Design the enclosure for the rolling base of a UV-C disinfection tower, 20 a year, IP20 and wiped daily with disinfectant; an inner steel frame takes the main loads. Measured from the floor and the tower's centre axis, a mast flange with a 36 mm pilot and four M6 screws on an 80 mm circle stands on its roof at 145 mm, and three castor brackets, at 60, 180 and 300 degrees from the front (all angles anticlockwise, seen from above), each take four M6 screws at ±21 mm, 47 and 68 mm up, while their castors swivel 350 mm out and sweep a 74 mm radius. The front carries four 22.3 mm panel devices at 40 mm pitch and a C14 inlet (27.5 x 20 mm), two rear walls each carry a 60 mm fan with a pair of 280 mm ballasts behind it, and the equipment goes in from below, where a removable cover on nine M4 screws closes the base at 32 mm. The mast flange has its first screw at 39 degrees and a 4 mm dowel at 174 degrees on the same circle. Eight posts under the tower's deck also stand on the roof, each held by an M5 screw from below: four at 122 mm from the axis, every 90 degrees from 42, and four at 208 mm, every 90 degrees from 47. The roof takes two cable glands over 22 mm holes, 104 mm to the right and left of the axis, each on two M4 studs, and three M4 earth studs. The right rear wall also carries a mains switch (30.2 x 22.2 mm) and an M12 fuse holder, the left one a charger on two M4 studs, and the short rear wall a 22.3 mm key switch, an M12 door socket and an M12 antenna.

The castors and the ballasts settle the plan: a triangle with its tips cut off. Its 348 mm long walls take the 280 mm ballasts, the fans and the panel. Its short walls stand 258 mm out, which leaves 18 mm to a castor's sweep.

One 2 mm sheet of 5052-H32 is laser cut and folded with nine bends: six walls and three lips. At 20 a year that needs no press tool. Round reliefs of 3 mm end the bends at the roof's corners, and the six seams are TIG welded and ground flush. The 22 mm lips stiffen the long walls' lower edges and hold the nuts for the bottom cover.

Each fan's grille is cut straight into the wall. Its 4 mm slots keep fingers out, so no separate guard is needed. Panel holes are cut at 22.5 mm, because 80 µm of powder coat brings them to 22.3 mm.

CAD program (build123d, mm):

```python
"""Base shell."""

import math
from build123d import *

LONG_WALLS = FRONT, REAR_RIGHT, REAR_LEFT = 0, 120, 240
SHORT_WALLS = RIGHT, REAR, LEFT = 60, 180, 300
LONG_APOTHEM, SHORT_APOTHEM = 215, 258
BASE_BOTTOM, BASE_TOP = 32, 145
SHELL_T, SHELL_BEND, CORNER_GAP, CORNER_RELIEF = 2, 2, 0.2, 3
LIP_W, LIP_SCREW_INSET, LIP_SCREW_PITCH, LIP_NOTCH = 22, 13, 130, 8
GLAND_TURNS, GLAND_R, GLAND_HOLE, GLAND_STUDS = (90, 270), 104, 22, 42  # the lower lamp leads go in by two holes that pass their plugs
SHELL_EARTHS = [(x, -170) for x in (105, 78, 50)]
CLEAR = {3: 3.4, 4: 4.5, 5: 5.5, 6: 6.6, 8: 8.5}
CLINCH_HOLE, STUD_D = {3: 4.2, 4: 5.4}, 4
VENT_W = 4
FAN_WALLS, FAN_Z, GRILLE_D, GRILLE_PITCH, GRILLE_SLOTS = (REAR_RIGHT, REAR_LEFT), 72, 56, 6, 9
FAN_SCREWS = (50, 50, 2, 2)
PANEL_HOLE, PANEL_NOTCH = 22.5, (3.4, 13)  # IEC 60947-5-1: 22.3 and 3.2 once coated
PANEL_Z, PANEL_PITCH = 108, 40
POWER_LAMP_X, UV_LAMP_X, BUZZER_X, STOP_X = (PANEL_PITCH * k for k in (-3, -2, -1, 0))
INLET_AT, INLET_CUT, INLET_SCREWS = (140, 59), (27.5, 20), 40  # IEC 60320 C14: seen from outside with earth up, line is on the left
SWITCH_AT = (-152, 105)
SWITCH_CUT = (30.2, 22.2)
FUSE_AT, KEY_AT, DOOR_AT, ANTENNA_AT, SMALL_HOLE = (-152, 58), (52, 112), (66, 62), (-66, 110), 12.5
BRACKET_BOLTS = [(x, z) for z in (47, 68) for x in (-21, 21)]
TOWER_TURN = -6
SPOKES = 45, 135, 225, 315
POST_R = 122
DECK_POST_TURN = 3
RIM_POST_R = 208
RIM_POST_TURN = 8
POST_SLOT = 10
FLANGE_PCD = 80
PILOT_D = 36
PILOT_PLAY = 0.4
DOWEL_D = 4
CHARGER_SCREWS = (96, 0, 2, 1)
CHARGER_AT = (110, FAN_Z)
CEILING = BASE_TOP - SHELL_T


def wall(turn, x=0, z=0):
    """A place on the outside of a wall: x along it, y up, z outward."""
    return Rot(0, 0, turn) * Pos(x, -(LONG_APOTHEM if turn in LONG_WALLS else SHORT_APOTHEM), z) * Rot(90, 0, 0)


def around(turn, radius, z=0):
    return Rot(0, 0, turn) * Pos(0, -radius, z)


def half_side(apothem, neighbour):
    """Half the length of a hexagon's side, from its own apothem and its neighbours'."""
    return (neighbour - apothem / 2) / math.sin(math.radians(60))


def hexagon(long, short):
    """Corners of a triangle with its tips cut off, one long side toward the front."""
    return [tuple((Rot(0, 0, turn) * Pos(side * half_side(long, short), -long)).position)[:2] for turn in LONG_WALLS for side in (-1, 1)]


def wall_half(turn, inset):
    own, other = (LONG_APOTHEM, SHORT_APOTHEM) if turn in LONG_WALLS else (SHORT_APOTHEM, LONG_APOTHEM)
    return half_side(own - inset, other - inset)


TOWER = Rot(0, 0, TOWER_TURN)
GLANDS = [around(turn, GLAND_R) for turn in GLAND_TURNS]
GLAND_FIXINGS = [gland * Pos(side * GLAND_STUDS / 2, 0) for gland in GLANDS for side in (-1, 1)]
DECK_POSTS = [around(turn + off, radius) for off, radius in ((DECK_POST_TURN, POST_R), (RIM_POST_TURN, RIM_POST_R)) for turn in SPOKES]
FLANGE_BOLTS = [around(turn, FLANGE_PCD / 2) for turn in SPOKES]
DOWEL = around(180, FLANGE_PCD / 2)
LIP_SCREWS = [around(turn, LONG_APOTHEM - LIP_SCREW_INSET) * Pos(k * LIP_SCREW_PITCH, 0) for turn in LONG_WALLS for k in (-1, 0, 1)]
CHARGER_FIXINGS = [Pos(*CHARGER_AT) * place for place in GridLocations(*CHARGER_SCREWS).locations]  # on its wall


def shell_wall(turn):
    """One wall with its bend, as if it were the front; the long ones have a lip for the bottom cover."""
    outer, face = SHELL_BEND + SHELL_T, -(LONG_APOTHEM if turn in LONG_WALLS else SHORT_APOTHEM)
    with BuildPart() as side:
        with BuildSketch(Plane.YZ):
            with Locations((face + outer, BASE_TOP - outer)):
                Circle(outer)
                Circle(SHELL_BEND, mode=Mode.SUBTRACT)
                Rectangle(outer, outer, align=(Align.MAX, Align.MIN), mode=Mode.INTERSECT)
        extrude(amount=wall_half(turn, outer) - CORNER_RELIEF / 2, both=True)
        with BuildSketch(Plane.YZ) as section:
            with Locations((face, BASE_BOTTOM)):
                Rectangle(SHELL_T, BASE_TOP - outer - BASE_BOTTOM, align=Align.MIN)
                if turn in LONG_WALLS:
                    Rectangle(LIP_W, SHELL_T, align=Align.MIN)
            if turn in LONG_WALLS:
                fillet(section.vertices().sort_by_distance((face + SHELL_T, BASE_BOTTOM + SHELL_T))[0], SHELL_BEND)
                fillet(section.vertices().sort_by_distance((face, BASE_BOTTOM))[0], outer)
        extrude(amount=wall_half(turn, SHELL_T) - CORNER_GAP, both=True)
    return side.part


def mast_holes():
    """What the mast flange needs of the shell: pilot, four bolts and a dowel."""
    with BuildSketch() as holes:
        Circle((PILOT_D + PILOT_PLAY) / 2)
        with Locations(*(TOWER * place for place in FLANGE_BOLTS)):
            Circle(CLEAR[6] / 2)
        with Locations(TOWER * DOWEL):
            Circle((DOWEL_D + PILOT_PLAY) / 2)
    return holes.sketch


# The six corner seams are welded and ground flush; they are drawn as folded
outer = SHELL_BEND + SHELL_T
corners = hexagon(LONG_APOTHEM - outer, SHORT_APOTHEM - outer)
walls = [Rot(0, 0, turn) * shell_wall(turn) for turn in LONG_WALLS + SHORT_WALLS]
flange_seat = mast_holes()
with BuildPart() as shell:
    with BuildSketch(Plane.XY.offset(CEILING)):
        Polygon(*corners, align=None)
        with Locations(*corners):
            Circle(CORNER_RELIEF / 2, mode=Mode.SUBTRACT)
        add(flange_seat, mode=Mode.SUBTRACT)
        with Locations(*(TOWER * place for place in DECK_POSTS)):  # slots under the posts take up the welded tower's twist
            SlotOverall(POST_SLOT, CLEAR[5], mode=Mode.SUBTRACT)
        with Locations(*GLANDS):
            Circle(GLAND_HOLE / 2, mode=Mode.SUBTRACT)
        with Locations(*SHELL_EARTHS, *GLAND_FIXINGS):
            Circle(STUD_D / 2, mode=Mode.SUBTRACT)
    extrude(amount=SHELL_T)
    add(walls)
    with BuildSketch(Plane(wall(FRONT))):
        with Locations(*((x, PANEL_Z) for x in (POWER_LAMP_X, UV_LAMP_X, BUZZER_X, STOP_X))):
            Circle(PANEL_HOLE / 2)
        with Locations(INLET_AT):
            RectangleRounded(*INLET_CUT, 2)
            with GridLocations(INLET_SCREWS, 0, 2, 1):
                Circle(CLEAR[3] / 2)
    with BuildSketch(Plane(wall(REAR_RIGHT))):
        with Locations(SWITCH_AT):
            Rectangle(*SWITCH_CUT, rotation=90)
        with Locations(FUSE_AT):
            Circle(SMALL_HOLE / 2)
    with BuildSketch(Plane(wall(REAR))):
        with Locations(KEY_AT):
            Circle(PANEL_HOLE / 2)
            Rectangle(*PANEL_NOTCH, align=(Align.CENTER, Align.MIN))
        with Locations(DOOR_AT, ANTENNA_AT):
            Circle(SMALL_HOLE / 2)
    with BuildSketch(Plane(wall(REAR_LEFT))):
        with Locations(*CHARGER_FIXINGS):
            Circle(STUD_D / 2)
    with BuildSketch(*(Plane(wall(turn, z=FAN_Z)) for turn in FAN_WALLS)):  # each fan's grille is its finger guard
        for place in GridLocations(GRILLE_PITCH, 0, GRILLE_SLOTS, 1).local_locations:
            with Locations(place):
                SlotOverall(round(2 * math.sqrt((GRILLE_D / 2) ** 2 - place.position.X ** 2)), VENT_W, rotation=90)
        with GridLocations(*FAN_SCREWS):
            Circle(CLEAR[5] / 2)
    with BuildSketch(*(Plane(wall(turn)) for turn in SHORT_WALLS)):
        with Locations(*BRACKET_BOLTS):
            Circle(CLEAR[6] / 2)
    with BuildSketch(Plane.XY.offset(BASE_BOTTOM + SHELL_T)):
        with Locations(*LIP_SCREWS):
            Circle(CLINCH_HOLE[4] / 2)
        for turn, post in zip((REAR_RIGHT, REAR_LEFT), DECK_POSTS[-3:-1]):  # a driver's way to the two posts that stand over a lip
            with Locations(Pos((TOWER * post).position) * Rot(0, 0, turn) * Pos(0, LIP_W / 2)):
                SlotCenterToCenter(LIP_W, LIP_NOTCH, rotation=90)
    extrude(amount=-SHELL_T, mode=Mode.SUBTRACT)

result = shell.part
```
